A patrol robot's frame needs its two bottom side members, 100 a year. Measured rearward from the front axle, each one carries uprights centred at −188, 250 and 790 mm, 40 mm long and 30 mm wide; cross members 40 mm high meet its inner side at the same three places, and a 45° brace stands on it from 842 to 898 mm. Two 5 mm plates that carry the front suspension meet its underside and inner face at −62.5 and 62.5 mm; at 3 g each pulls it down with about 620 N. A 26 kg battery rests on the pair between the uprights at 250 and 790 mm, bumps reach 3 g, and the underside sees wet grass and grit.

The front suspension loads it most. Its two pulls of 620 N lie between uprights 438 mm apart and bend the member with 532 N × 0.188 m = 100 N m. Half the battery at 3 g, in the middle of the next 540 mm, gives 383 × 0.54 / 4 = 52 N m.

Box tube 30 × 40 × 2 mm in S235, standing on its narrow side, has a section modulus of about 2,820 mm³ with its rounded corners, so the stress is 35 MPa. The 30 mm width matches the uprights and the 40 mm height the cross members, so the welds run along flush faces. S235 welds readily and takes powder coat.

The tube is sawn square at 1,123 mm, from −213 to 910 mm. That leaves 5 mm ahead of the first upright and 12 mm behind the brace for the weld. It has no holes: everything that meets it is welded on, and the saw cut is the only operation.

The model, in CadQuery:

```python
"""Lower rail. x = 0 is its front end, 213 mm ahead of the front axle; x runs rearward, y to the robot's right and z up, these two from the middle of the section."""

import cadquery as cq

TUBE = (30, 40, 2)  # width, height, wall
TUBE_R = 1.5  # outer corners, in walls
FRAME_X, LOW_END_X = -213, 910


def tube(section, length):
    """Box tube from x = 0."""
    w, h, wall = section
    bore = (
        cq.Workplane("YZ")
        .rect(w - 2 * wall, h - 2 * wall)
        .extrude(length)
        .edges("|X")
        .fillet((TUBE_R - 1) * wall)
    )
    return (
        cq.Workplane("YZ")
        .rect(w, h)
        .extrude(length)
        .edges("|X")
        .fillet(TUBE_R * wall)
        .cut(bore)
    )


result = tube(TUBE, LOW_END_X - FRAME_X)
```
